A screening kiosk has a thermal and a visible camera that must be aimed together, once, by hand. This part holds both. The datum is the pivot line, which runs across through the lens openings; y points back and z up.

- Thermal camera: 28 mm square, at x = 19. Visible camera: 38 mm square, at x = -19. Their backs lie at y = 50.
- Each has two M3 threads in its back: at (29, 10) and (9, -10), and at (-29, 10) and (-9, -10) in x and z. Its lead leaves at the middle of the back.
- Swing: 5° up to 15° down.
- The yoke's cheeks stand 86 mm apart inside. Each has two arc slots of 36 mm radius about the pivot, for M4 screws put in from outside. With the cameras level, these screws stand behind the pivot, 8° above and 32° below the horizontal.
- The cameras weigh 75 g. 100 a year.

The load is tiny; what counts is that both cameras share one flat seat and that the screws sit true on the arcs. A U folded from 2 mm aluminium 5052 does both with two bends.

The back wall is 48 mm high, which covers the 38 mm camera. It has four 3.4 mm screw holes and two 10 mm ports for the leads. The U is 86 mm wide outside, so its cheeks lie against the yoke's and friction can hold the setting.

Each cheek has two 5.4 mm holes for clinched M4 nuts, 36 mm from the pivot. The screws then go in from outside, and nobody has to hold a nut behind the cameras. The cheeks reach forward only far enough to surround these nuts, so the lenses stand free in front. An M4 clinch nut needs 6.9 mm from its centre to the edge, or the edge bulges as it is pressed in. The cheek's lower front corner therefore lies at y = 22, which gives the lower nut 7.2 mm; at y = 23 it would have 6.4 mm, 0.5 mm too little.

Laser cutting places all holes in one flat blank, without a tool.

The part in build123d (millimetres):

```python
"""Camera cradle. Its origin is the pivot."""

import math
from build123d import *

LEFT, RIGHT = -1, 1
SIDES = (LEFT, RIGHT)
HANGING = (Align.CENTER, Align.CENTER, Align.MAX)
CLEAR = {3: 3.4, 4: 4.5, 5: 5.5, 6: 6.6, 8: 9}  # ISO 273 medium holes
CLINCH_HOLE = 5.4
SHEET_T, BEND_R = 2, 2


def sin(degrees):
    return math.sin(math.radians(degrees))


def cos(degrees):
    return math.cos(math.radians(degrees))


LENS_U = 19
TRIM_R, CLAMP_ANGLE, GUIDE_ANGLE = 36, 8, -32
CRADLE_W, CRADLE_BACK, CRADLE_TOP, CRADLE_BOTTOM = 86, 52, 21, -27
CAMERA_HOLE, CAMERA_PORT = 10, 10


def at(origin, z_dir=(0, 0, 1), x_dir=None):
    return Plane(origin, x_dir or ((1, 0, 0) if abs(Vector(z_dir).normalized().X) < 0.7 else (0, 1, 0)), z_dir).location


def drill(d, depth):
    Cylinder(d / 2, depth, align=HANGING, mode=Mode.SUBTRACT)


def holes(points, d):
    """Round holes in the sketch at hand."""
    with Locations(*points):
        Circle(d / 2, mode=Mode.SUBTRACT)


def folded(points, t, r):
    """The section of a folded sheet, from the corners of its middle line."""
    with BuildSketch() as section:
        with BuildLine():
            FilletPolyline(*points, radius=r + t / 2)
        trace(line_width=t)
    return section.sketch


def trim_point(angle):
    """A place on the trim's arc, behind the pivot."""
    return TRIM_R * cos(angle), TRIM_R * sin(angle)


def camera_screws():
    return [(s * LENS_U + k * CAMERA_HOLE, k * s * CAMERA_HOLE) for s in SIDES for k in (-1, 1)]


side, back = (CRADLE_W - SHEET_T) / 2, CRADLE_BACK - SHEET_T / 2
with BuildPart() as part:
    extrude(Pos(0, 0, CRADLE_BOTTOM) * folded([(-side, 0), (-side, back), (side, back), (side, 0)], SHEET_T, BEND_R),
            amount=CRADLE_TOP - CRADLE_BOTTOM, dir=(0, 0, 1))
    with BuildSketch(Plane.YZ) as cheek:
        Polygon((CRADLE_BACK, CRADLE_BOTTOM), (CRADLE_BACK, CRADLE_TOP), (CRADLE_BACK - 12, CRADLE_TOP), (CRADLE_BACK - 24, 11), (CRADLE_BACK - 30, CRADLE_BOTTOM), align=None)  # an M4 clinch nut needs 6.9 to the edge
        fillet(cheek.vertices().filter_by(lambda v: v.X < CRADLE_BACK - 1), 5)
        holes([trim_point(CLAMP_ANGLE), trim_point(GUIDE_ANGLE)], CLINCH_HOLE)
    extrude(amount=CRADLE_W, both=True, mode=Mode.INTERSECT)
    with Locations(*(at((x, CRADLE_BACK, z), (0, 1, 0)) for x, z in camera_screws())):
        drill(CLEAR[3], SHEET_T)
    with Locations(*(at((s * LENS_U, CRADLE_BACK, 0), (0, 1, 0)) for s in SIDES)):
        drill(CAMERA_PORT, SHEET_T)

result = part.part
```
